Needed: 50,000 a year of the rear half of a small tilting camera head on a toy aircraft. It closes the head behind the sensor and limits the tilt.

Measured from the tilt axis with the camera level:

- The front half, in ABS, meets it in the upright plane through the axis. It has two holes, 1.35 mm across and 3 mm deep, 5 mm to either side of the middle.
- Sensor: 6 x 6 mm, its back 1.5 mm behind the axis. A flat flex, up to 5.5 mm wide, leaves it rearward 1.4 mm above the axis and must move freely.
- The case's cheeks are 17 mm apart, with 3.25 mm bearings 10.2 mm deep from the middle; rubber rings take 0.8 mm a side.
- The case's wall stands 6.3 to 7.35 mm behind the axis. Its window reaches 3.25 mm above and below the axis and 5.8 mm to each side. Within 3 mm of the middle it runs on up to 5.15 mm above the axis, to pass the flex. Behind the window the case is clear to 7.8 mm from the axis, where its screw tubes begin.
- Travel: from level to at least 40 degrees lens-down, with firm ends.

Besides closing the head, this half has to stop it at both ends without touching the flex. ABS matches the front half, so solvent cement joins them; it is moulded with the opening along the lens axis.

The body is half a drum, 5.25 mm in radius and 15.4 mm wide, with 1.05 mm walls and half of each 3 mm trunnion. Two 1.2 mm pins, 2.5 mm long, line it up with the front before the cement sets.

A rib inside ends 1.55 mm behind the axis, just behind the sensor, and keeps it from moving back.

Two lugs reach back into the case's window. Their undersides, which end 6.9 mm back, lie 3.25 mm below the axis and rest on the window's lower edge when the camera is level. As the lens tips down the lugs rise, and their upper corners, 7.3 mm back, meet the upper edge at about 42 degrees. There they catch 0.6 mm of the wall. Corners at 6.9 mm would catch only 0.17 mm, and the trunnions can shift 0.125 mm in their bearings, so that end would not be firm. Undersides at 7.3 mm would swing 8 mm out and strike the screw tubes; as they are, the lugs swing 7.63 mm out and pass clear. They stand 3.3 to 5.6 mm from the middle, which leaves the space between them to the flex and its 5.6 mm slot.

The part in FreeCAD (millimetres):

```python
"""Head back."""

import math

import FreeCAD as App
import Part
from FreeCAD import Vector

RIB_DRAFT = 0.6
TILT_STOP = 3.25
FORK_BACK = 6.3
CASE_WALL = 1.05
LUG_IN, LUG_OUT, FLEX_HALF = 3.3, 5.6, 2.8  # the tilt stops lie on each side of the sensor's flex
HEAD_R = 5.25
HEAD_HALF = 7.7
TRUNNION = 3
TRUNNION_END = 10
SENSOR = (6, 3, 6)
HEAD_PIN = 5
HEAD_PIN_D = 1.2


def block(x0, x1, y0, y1, z0, z1):
    return Part.makeBox(x1 - x0, y1 - y0, z1 - z0, Vector(x0, y0, z0))


def rod(d, half):
    """A cylinder along the x axis, `half` long to each side."""
    return Part.makeCylinder(d / 2, 2 * half, Vector(-half, 0, 0), Vector(1, 0, 0))


def drafted(x, width, height, depth, taper):
    """A rectangle about (x, 0, 0), drawn out from y = 0 along +y; a positive taper narrows it."""
    wires = []
    for y in (0, depth):
        inset = y * math.tan(math.radians(taper))
        a, b = width / 2 - inset, height / 2 - inset
        wires.append(Part.makePolygon([
            Vector(x - a, y, -b),
            Vector(x + a, y, -b),
            Vector(x + a, y, b),
            Vector(x - a, y, b),
            Vector(x - a, y, -b),
        ]))
    return Part.makeLoft(wires, True, True)


def drum(wall):
    body = rod(2 * (HEAD_R - wall), HEAD_HALF + 1)
    return body.common(drafted(0, 2 * (HEAD_HALF - wall), 4 * HEAD_R, HEAD_R + 1, 1))


def head_half():
    """Half a drum on its trunnions, split at y = 0, with a block for a pin on each side of the sensor."""
    room = drum(CASE_WALL)
    for s in (1, -1):
        room = room.cut(drafted(s * (SENSOR[0] / 2 + 2.6), 5, TRUNNION - 0.2, HEAD_R, -RIB_DRAFT))
    trunnions = rod(TRUNNION, TRUNNION_END).common(
        block(-TRUNNION_END, TRUNNION_END, 0, HEAD_R, -HEAD_R, HEAD_R))
    return drum(0).fuse(trunnions).removeSplitter().cut(room)


def head_pin(x):
    """A pin along -y with a chamfered tip."""
    r = HEAD_PIN_D / 2
    way = Vector(0, -1, 0)
    shank = Part.makeCylinder(r, 2.7, Vector(x, 0.5, 0), way)
    return shank.fuse(Part.makeCone(r, r - 0.2, 0.3, Vector(x, -2.2, 0), way))


def flex_slot():
    return block(-FLEX_HALF, FLEX_HALF, 1.5, HEAD_R + 1, 0.8, 2)


tip, face = FORK_BACK + 0.6, CASE_WALL - TILT_STOP
lug = [(HEAD_R - 1.6, -TILT_STOP), (tip, -TILT_STOP), (tip + 0.4, face), (tip - 0.5, face), (HEAD_R - 0.7, face + 0.8)]  # the upper corner reaches further, to catch the wall when the lens is down
outline = Part.makePolygon([Vector(LUG_IN, y, z) for y, z in lug + lug[:1]])
stop = Part.Face(outline).extrude(Vector(LUG_OUT - LUG_IN, 0, 0))

back = head_half().multiFuse([
    block(-HEAD_PIN, HEAD_PIN, SENSOR[1] / 2 + 0.05, HEAD_R - CASE_WALL / 2, -CASE_WALL / 2, CASE_WALL / 2),  # bears on the sensor
    head_pin(HEAD_PIN),
    head_pin(-HEAD_PIN),
    stop,  # stop lugs
    stop.mirror(Vector(0, 0, 0), Vector(1, 0, 0)),
]).removeSplitter()
back = back.cut(flex_slot()).removeSplitter()

result = back
Part.show(result)
```
